This plate, 40 a year, closes the end of a 20 t rail cart's frame and carries one end of a bogie pivot. Positions are across from the centreline, seen from outside, then up from the rail heads. It is welded between side plates at ±820 mm, whose tops are at 765 mm. The pivot boss, 130 mm across, sits at 0/420 and brings 60 kN upward. Rubber buffers with 14 mm long M12 studs sit at ±750/145. A hinged nose is drawn against the plate at −672/212 by an M12 screw with 35 kN. A charger with a 210 × 276 mm hole pattern hangs at 300/440, an earth lug at 520/500, and a switch tag with holes 66 mm apart at −723/330. An 80 mm cable grommet passes at 450/650, and a 42 mm conduit at −690/650. Strapping lying on the rails, at ±752, must be pushed aside.

Everything here lies in one plane, so a single laser-cut plate of S355 does it, with the small holes drilled in a jig.

Bending hardly loads it. Half of 60 kN at 820 mm is 24.6 kN m, and across the pivot hole the 745 mm deep plate sees about 18 MPa. The threads set the thickness: 15 mm gives the M12 nose screw 1.25 diameters of engagement for its 35 kN, and holds the whole buffer stud.

The boss and conduit holes are 0.3 mm oversize, so both slide in before welding. The lower edge runs 20 mm above the rails. Over each rail a tongue 100 mm wide reaches down to 10 mm and pushes away strapping that stands up in loops. Strapping that lies flat is only some 1 mm thick and would pass about 9 mm below the steel, so each tongue carries a rubber strip on its outer face, whose square lower edge rests on the rail head. On twisted track this end of the frame rolls by up to 0.25° against its rails, which is 3.3 mm at 752 mm and would lift a clamped strip clear of the strapping. The strip therefore slides on two M6 shoulder screws, and sinks by its own weight. Their threads are 725 and 775 mm from the centreline and 40 mm above the rails. The cart's designer is asked for the two strips, 100 mm wide, 60 mm high and 10 mm thick, each with two upright slots of 9 × 24 mm, 50 mm apart and centred 40 mm above the lower edge, and for screws with shoulders 8 mm across and 12 mm long. A strip can then rise or sink by 8 mm, which leaves 4.7 mm for wear. As part of the outline, the tongues need no brackets.

The model, in CadQuery:

```python
"""Rear plate, seen from outside. x runs across from the centreline, y up from 20 mm below the rail heads, z outward from the inner face."""

import cadquery as cq

WHEEL_D = 250
FLANGE_H = 20
RAIL_Z = FLANGE_H
AXLE_Z = RAIL_Z + WHEEL_D / 2
BODY_Y = 830
BODY_TOP = RAIL_Z + 765
SIDE_T = 10
SKIRT_LOW = RAIL_Z + 20
END_T, SWEEPER_W, SWEEPER_Z = 15, 100, RAIL_Z + 10
SWEEPER_PITCH, SWEEPER_TAP_Z = 50, RAIL_Z + 40
BUFFER_Y = 750
BUFFER_Z = RAIL_Z + 145
INNER_Y = BODY_Y - SIDE_T
HARNESS_Y = 450
HARNESS_Z = 670
HARNESS_D = 80
CONDUIT_Y = -690
CONDUIT_Z = 670
CONDUIT_D = 42
WELD_PLAY = 0.3
LOCK_Y = 672
LOCK_Z = 232
LOCK_D = 12
NOSE_SWITCH, NOSE_SWITCH_PITCH, NOSE_SWITCH_Y, NOSE_SWITCH_Z, NOSE_SWITCH_GAP = (25, 50, 18), 66, 755, 350, 7
NOSE_TAG_Y = NOSE_SWITCH_Y - NOSE_SWITCH[0] - NOSE_SWITCH_GAP
BOGIE_T = 15
BOGIE_LOW = 155
BOGIE_WEB_H = 250
BOGIE_TOP = BOGIE_LOW + 2 * BOGIE_T + BOGIE_WEB_H
PIVOT_H = (BOGIE_LOW + BOGIE_TOP) / 2
PIVOT_Z = AXLE_Z + PIVOT_H
BOSS_D = 130
CHARGER_AT = (300, 460)
CHARGER_HOLES = (210, 276)
EARTH_AT = (520, 520)


def both(half):
    """An outline that is symmetric about the y axis, from its right half."""
    return [*half, *((-x, y) for x, y in reversed(half) if x)]


def grid(pitch, centre=(0, 0)):
    """The corners of a rectangular hole pattern, or two holes if one pitch is 0."""
    return sorted({(centre[0] + i * pitch[0] / 2, centre[1] + j * pitch[1] / 2) for i in (-1, 1) for j in (-1, 1)})


BUFFERS = [(-BUFFER_Y, BUFFER_Z), (BUFFER_Y, BUFFER_Z)]
REAR_TAPS = [*grid(CHARGER_HOLES, CHARGER_AT), EARTH_AT]
REAR_LOCK = (-LOCK_Y, LOCK_Z)
# M6, for the shoulder screws on which a rubber strip slides down to each rail head
SWEEPER_TAPS = [p for y in (-BUFFER_Y, BUFFER_Y) for p in grid((SWEEPER_PITCH, 0), (y, SWEEPER_TAP_Z))]


def nose_switch_screws(y):
    return grid((0, NOSE_SWITCH_PITCH), (y, NOSE_SWITCH_Z))


hand = 1
taps = REAR_TAPS
lock = REAR_LOCK

near, far = BUFFER_Y - SWEEPER_W / 2, BUFFER_Y + SWEEPER_W / 2
plate = (
    cq.Workplane("XY")
    .polyline(both([(near, SKIRT_LOW), (near, SWEEPER_Z), (far, SWEEPER_Z), (far, SKIRT_LOW), (INNER_Y, SKIRT_LOW), (INNER_Y, BODY_TOP)]))
    .close()
    .extrude(END_T)
    .faces(">Z")
    .workplane(origin=(0, 0, 0))
    .pushPoints([(0, PIVOT_Z)])
    .hole(BOSS_D + WELD_PLAY)
    .pushPoints([(hand * HARNESS_Y, HARNESS_Z)])
    .hole(HARNESS_D)
    .pushPoints([(hand * CONDUIT_Y, CONDUIT_Z)])
    .hole(CONDUIT_D + WELD_PLAY)
    .pushPoints(BUFFERS)
    .hole(12)
    .pushPoints([lock])
    .hole(LOCK_D)
    .pushPoints(taps + SWEEPER_TAPS)
    .hole(6)
    .pushPoints(nose_switch_screws(-hand * NOSE_TAG_Y))
    .hole(5)
)

result = plate
```
